- Job: the lower arm of a 120 kg robot, between shoulder axis A2 and elbow axis A3, 1,150 mm apart.
- Datum: A2. x runs to A3, y to the robot's left, z rearward with the arm upright.
- Shoulder reducer: enters from the left onto a face at y = -40; case 370 mm, thirty M12 on a 406 circle.
- Elbow reducer: from the left onto y = -132; case 290 mm, thirty M10 on a 318 circle.
- Counterbalance: a 50 mm pin at x = -20, z = 185, standing out to the right from y = -322. It pulls up to 59 kN in normal use, 30 mm in front of that face.
- End stops: 30 mm pins at x = 32, z = -241 (shoulder) and x = 935, z = 0 (elbow), standing out to the left from y = -40 and y = -166. At the rear end of A2 the arm's own rear flank meets a 63 mm buffer, at x = 217, y = -165, z = 171.
- A cable harness comes in on the shoulder axis from the right, follows the arm and enters the elbow reducer's hollow centre from the right. Its clamps need two M6 at x = -78, z = ±17 on y = -322, one M8 at x = 720, z = 0 on y = -358, and two M6 at x = 1,072, z = ±17 on y = -336. An M6 earth screw sits at x = -20, z = -58 on y = -322.
- Mastering: the arm carries the M10 gauge cartridge of A2 at x = 114, z = -215, pointing left from y = -40. The forearm's cartridge finds a notch in the rim round the elbow reducer, at x = 1,239, y = -145, z = -154.
- Peak torques: 13,000 N m at A2, 8,000 N m at A3.
- 300 a year.

Stiffness between two large reducers matters most, and the crank pin needs a solid root. A cored ductile-iron casting gives both in one piece, and 300 a year pay for its pattern.

The arm is a smooth hollow box with 13 mm walls. At its narrowest it is 232 x 172 mm. Taken as an ellipse, that section has a modulus of 369 cm³, so 13,000 N m gives 35 MPa.

The ends swell into domes that surround the reducers. Both reducer seats face left, so they are bored in one set-up and stay parallel. The crank boss runs into the casting as a thick tube round the pin's 70 mm deep seat. A lug and a boss hold the stop pins, pressed in 57 mm deep.

Openings of 110 mm behind both reducers and a long window in the right wall pass cables and support the core. Six small flats carry the holes that tie the casting down for machining.

CAD program (CadQuery, mm):

```python
"""Link arm."""

import math
import cadquery as cq


def polar(radius, angle):
    return radius * math.cos(math.radians(angle)), radius * math.sin(math.radians(angle))


def circle_of(radius, count, start=0.0):
    return [polar(radius, start + 360 * k / count) for k in range(count)]


def grid(xs, ys):
    return [(x, y) for x in xs for y in ys]


def oblong(x0, x1, y0, y1, r):
    return [(x0, y0, r), (x1, y0, r), (x1, y1, r), (x0, y1, r)]


def facing(way, x=0.0, y=0.0, z=0.0):
    """The plane through a point that looks along +y or -y. Its own x is the piece's x."""
    return cq.Plane((x, y, z), (1, 0, 0), (0, 1 if way == "+y" else -1, 0))


LINK_LENGTH = 1150
LIMITS = {"A2": (-140, -5), "A3": (-120, 168)}
MASTERING = {"A3": 84}
GAUGE_D = 10
A2_BUFFER_LENGTH = 60
STOP_SPARE = 2
STOP_PIN_D = 30
STOP_PIN_SUNK = 57
PITCH = {6: 1, 8: 1.25, 10: 1.5, 12: 1.75}
DRILL_POINT = 140
TAP_RUN_OUT = 3
LEAD_IN = 0.5
SEAT_GRIP = 0.03
CASE_D = {"A2": 370, "A3": 290}
CASE_BOLTS = {"A2": circle_of(203, 30, 6), "A3": circle_of(159, 30, 6)}
PIN_SEAT = (50, 70)
A2_STOP_R, A2_BUFFER_AT, A2_GAUGE_AT = 243, -90, 62
POST_REACH = 78
POST_SCREWS = grid((0,), (-17, 17))
LINK_ROWS = [(x, y0, y1, -half, half, full) for x, y0, y1, half, full in (
    (-10, -262, -70, 196, 0.7), (120, -304, -72, 192, 0.76), (260, -322, -108, 160, 0.8), (400, -334, -140, 138, 0.82), (560, -344, -162, 124, 0.82),
    (750, -350, -178, 116, 0.82), (930, -346, -172, 122, 0.82), (1050, -330, -156, 144, 0.8), (1160, -292, -150, 158, 0.72))]
LINK_WALL = 13
LINK_FOOT, LINK_HEAD = facing("+y", y=-40), facing("+y", LINK_LENGTH, -132)
FOOT_DOME = [(0, 0), (222, 0), (222, -200, 110), (100, -250, 150), (0, -254)]
HEAD_DOME = [(0, 0), (178, 0), (178, -150, 70), (80, -180, 100), (0, -183)]
FOOT_ROOM = [(0, 40), (180, 40), (180, -34), (208, -46, 8), (208, -190, 98), (98, -236, 136), (0, -240)]
HEAD_ROOM = [(0, 40), (140, 40), (140, -30), (165, -42, 8), (165, -140, 58), (78, -167, 88), (0, -170)]
CRANK = facing("-y", -20, -322, 185)  # the counterbalance's crank pin
CRANK_D, CRANK_LUG = 92, [(-70, -78, 45), (55, -78, 45), (80, 0), (22, 231, 44), (-62, 231, 44), (-102, 0)]
FOOT_LUG = [(120, -110), (252, 0), (238, 142, 23), (100, 170)]
STOP_LUG = [(-150, (-80, 100, -122)), (-275, (0, 70, -112))]  # z: x from, x to, y of the back
GAUGE_EAR = [(-120, (60, 186, -73)), (-234, (60, 130, -68))]
LINK_WINDOW, CABLE_WAY_D = oblong(440, 670, -42, 42, 40), 110  # cable ways
CRANK_FACE = facing("-y", y=-322)
FOOT_CLAMP, LINK_CLAMP = facing("-y", -POST_REACH, -322), facing("-y", 720, -358)
HEAD_CLAMP = facing("-y", LINK_LENGTH - POST_REACH, -336)
LINK_TIES = [  # each on a cast flat; they hold the casting on the mill
    (-284, [(-20, -130)]), (-278, [(-130, 80)]), (-290, grid((100,), (-125, 125))), (-314, grid((LINK_LENGTH,), (-90, 90)))]
A3_STOP_R, A3_STOP_Y, A3_MIDDLE = 215, -145, sum(LIMITS["A3"]) / 2
A2_PIN_LEAD = math.degrees(math.asin((A2_BUFFER_LENGTH + STOP_PIN_D) / 2 / A2_STOP_R))  # from a pin to the middle of the buffer that it touches
A2_STOP = cq.Plane(
    LINK_FOOT.toWorldCoords(polar(A2_STOP_R, -LIMITS["A2"][1] - STOP_SPARE - A2_BUFFER_AT - A2_PIN_LEAD)),
    LINK_FOOT.xDir, LINK_FOOT.zDir)
A3_STOP, STOP_BOSS_D = facing("+y", LINK_LENGTH - A3_STOP_R, -166), 58


def outline(corners, plane=cq.Plane.XY(), z=0):
    """A closed wire at a height over a plane, from corners (x, y) or (x, y, radius)."""
    path = cq.Workplane(plane).workplane(offset=z)
    for k, (x, y, *r) in enumerate(corners):
        go = path.lineTo if k else path.moveTo
        if not r:
            path = go(x, y)
            continue
        here = cq.Vector(x, y)
        back, on = ((cq.Vector(*corners[i % len(corners)][:2]) - here).normalized() for i in (k - 1, k + 1))
        half = back.getAngle(on) / 2
        leg = r[0] / math.tan(half)
        start, end = here + back * leg, here + on * leg
        middle = here + (back + on).normalized() * (r[0] / math.sin(half) - r[0])
        path = go(start.x, start.y).threePointArc((middle.x, middle.y), (end.x, end.y))
    return path.close()


def spin(profile, plane=cq.Plane.XY()):
    """Revolves a profile of (radius, height) corners about the plane's normal."""
    upright = cq.Plane(plane.origin, plane.xDir, plane.yDir * -1)
    return outline(profile, upright).revolve(360, (0, 0, 0), (0, 1, 0))


def prism(corners, z0, z1, plane):
    return outline(corners, plane, z0).extrude(z1 - z0)


def rod(d, z0, z1, plane):
    return cq.Workplane(plane).workplane(offset=z0).circle(d / 2).extrude(z1 - z0)


def blend(stations):
    """Lofts straight from outline to outline: (height, corners)."""
    return cq.Workplane(obj=cq.Solid.makeLoft([outline(corners, z=z).val() for z, corners in stations], True))


def boss(plane, d, depth, draft=15):
    """A cast boss whose top lies in the plane."""
    foot = d / 2 + depth * math.tan(math.radians(draft))
    return spin([(0, 0), (d / 2, 0), (foot, -depth), (0, -depth)], plane)


def bore(plane, d, depth):
    """A bore under the plane, with a lead-in at the mouth."""
    return spin([(0, 0), (d / 2 + LEAD_IN, 0), (d / 2, -LEAD_IN), (d / 2, -depth), (0, -depth)], plane)


def tapped(plane, points, d, depth):
    """Blind tapped holes. Each ends in the drill's point."""
    core, end = (d - PITCH[d]) / 2, depth + TAP_RUN_OUT * PITCH[d]
    point = core / math.tan(math.radians(DRILL_POINT / 2))
    tool = spin([(0, 0), (d / 2, 0), (d / 2, -depth), (core, -depth), (core, -end), (0, -end - point)]).val()
    return cq.Workplane(plane).pushPoints(points).eachpoint(lambda loc: tool.moved(loc), True)


def through(plane, points, d, depth):
    return cq.Workplane(plane).pushPoints(points).circle(d / 2).extrude(-depth)


def notch(plane):
    """The cone in which the pin of a gauge cartridge finds its lowest point."""
    return spin([(0, 0), (4, 0), (4, -1), (0, -1 - 4 / math.tan(math.radians(118 / 2)))], plane)


def section(x, y0, y1, z0, z1, full, draft=0.04):
    """A cast section across x, widest at the parting z = 0. full: 0.55 is an ellipse, 1 nearly square."""
    y, edges = (y0 + y1) / 2, []
    for z in (z1, z0):
        for edge in (y0, y1):
            lean = math.copysign(draft * z, edge - y)
            edges.append(cq.Edge.makeBezier([
                cq.Vector(x, edge, 0), cq.Vector(x, edge - lean * full, z * full),
                cq.Vector(x, y + (edge - lean - y) * full, z), cq.Vector(x, y, z)]))
    return cq.Wire.assembleEdges(edges)


def sculpt(rows, wall=0, count=18):
    """A smooth body through rows (x, y0, y1, z0, z1, full), or with a wall the room inside it."""
    if wall:
        near = [(rows[max(k - 1, 0)], rows[min(k + 1, len(rows) - 1)]) for k in range(len(rows))]
        rows = [(r[0], *(r[i] + wall * math.hypot(1, (b[i] - a[i]) / (b[0] - a[0])) * (1 if i % 2 else -1) for i in range(1, 5)), r[5]) for r, (a, b) in zip(rows, near)]
    steps = [math.hypot(b[0] - a[0], max(abs(v - u) for u, v in zip(a[1:5], b[1:5]))) for a, b in zip(rows, rows[1:])]
    rates = [[(v - u) / h for u, v in zip(a, b)] for a, b, h in zip(rows, rows[1:], steps)]
    slopes = [rates[0], *([2 * p * q / (p + q) if p * q > 0 else 0 for p, q in zip(a, b)] for a, b in zip(rates, rates[1:])), rates[-1]]
    wires = []
    for i in range(count):
        s, k = i * sum(steps) / (count - 1), 0
        while k < len(steps) - 1 and s > steps[k]:
            s, k = s - steps[k], k + 1
        t, h = s / steps[k], steps[k]
        row = [(1 + 2 * t) * (1 - t) ** 2 * a + t * (1 - t) ** 2 * h * p + t * t * (3 - 2 * t) * b + t * t * (t - 1) * h * q
               for a, b, p, q in zip(rows[k], rows[k + 1], slopes[k], slopes[k + 1])]
        wires.append(section(*row))
    return cq.Workplane(obj=cq.Solid.makeLoft(wires))


def link_body():
    body = (
        sculpt(LINK_ROWS)
        .union(spin(FOOT_DOME, LINK_FOOT))
        .union(spin(HEAD_DOME, LINK_HEAD))
        .union(prism(CRANK_LUG, -185, 0, CRANK_FACE))
        .union(prism(FOOT_LUG, -75, 0, LINK_FOOT))
    )
    front = LINK_FOOT.origin.y
    for lug in (STOP_LUG, GAUGE_EAR):
        body = body.union(blend([(z, [(x0, back, 8), (x1, back, 8), (x1, front), (x0, front)]) for z, (x0, x1, back) in lug]))
    for y, points in LINK_TIES:
        for x, z in points:
            body = body.union(blend([
                (z + math.copysign(1, z) * out, oblong(x - 10 - e, x + 10 + e, y - e, y + 24 + e, 2))
                for out, e in ((-abs(z), 0.02 * abs(z)), (10, -0.2))]))
    return (
        body
        .union(boss(A3_STOP, STOP_BOSS_D, 16))
        .union(boss(LINK_CLAMP, 26, 20))
        .union(boss(HEAD_CLAMP, 54, 22))
    )


def link_room():
    return (
        sculpt(LINK_ROWS, wall=LINK_WALL)
        .union(spin(FOOT_ROOM, LINK_FOOT))
        .union(spin(HEAD_ROOM, LINK_HEAD))
        .cut(rod(CRANK_D - 6, -130, 0, CRANK))
        .cut(rod(STOP_BOSS_D, -STOP_PIN_SUNK - 9, 0, A3_STOP))
        .union(rod(42, -150, 40, CRANK))
        .union(rod(CABLE_WAY_D, -300, -200, LINK_FOOT))
        .union(rod(CABLE_WAY_D, -240, -150, LINK_HEAD))
        .union(prism(LINK_WINDOW, 280, 390, facing("-y")))
    )


link = link_body().cut(link_room())

for plane, d, depth in (
    (LINK_FOOT, CASE_D["A2"], 40),
    (LINK_HEAD, CASE_D["A3"], 36),
    (A2_STOP, STOP_PIN_D - SEAT_GRIP, STOP_PIN_SUNK),
    (A3_STOP, STOP_PIN_D - SEAT_GRIP, STOP_PIN_SUNK),
    (CRANK, *PIN_SEAT),
):
    link = link.cut(bore(plane, d, depth))

for plane, points, d, depth in (
    (LINK_FOOT, CASE_BOLTS["A2"], 12, 24),
    (LINK_HEAD, CASE_BOLTS["A3"], 10, 21),
    (CRANK_FACE, [(-20, -58)], 6, 12),  # earth
    (FOOT_CLAMP, POST_SCREWS, 6, 11),
    (HEAD_CLAMP, POST_SCREWS, 6, 11),
    (LINK_CLAMP, [(0, 0)], 8, 12),
):
    link = link.cut(tapped(plane, points, d, depth))

for y, points in LINK_TIES:
    link = link.cut(through(facing("-y", y=y), points, 8.5, 45))
link = link.cut(through(LINK_FOOT, [polar(A2_STOP_R, A2_GAUGE_AT)], GAUGE_D, 30))

out_x, out_z = polar(1, A3_MIDDLE - MASTERING["A3"])
head_r = HEAD_DOME[1][0]
link = link.cut(notch(cq.Plane((LINK_LENGTH + head_r * out_x, A3_STOP_Y, head_r * out_z), (0, 1, 0), (out_x, 0, out_z))))

result = link
```
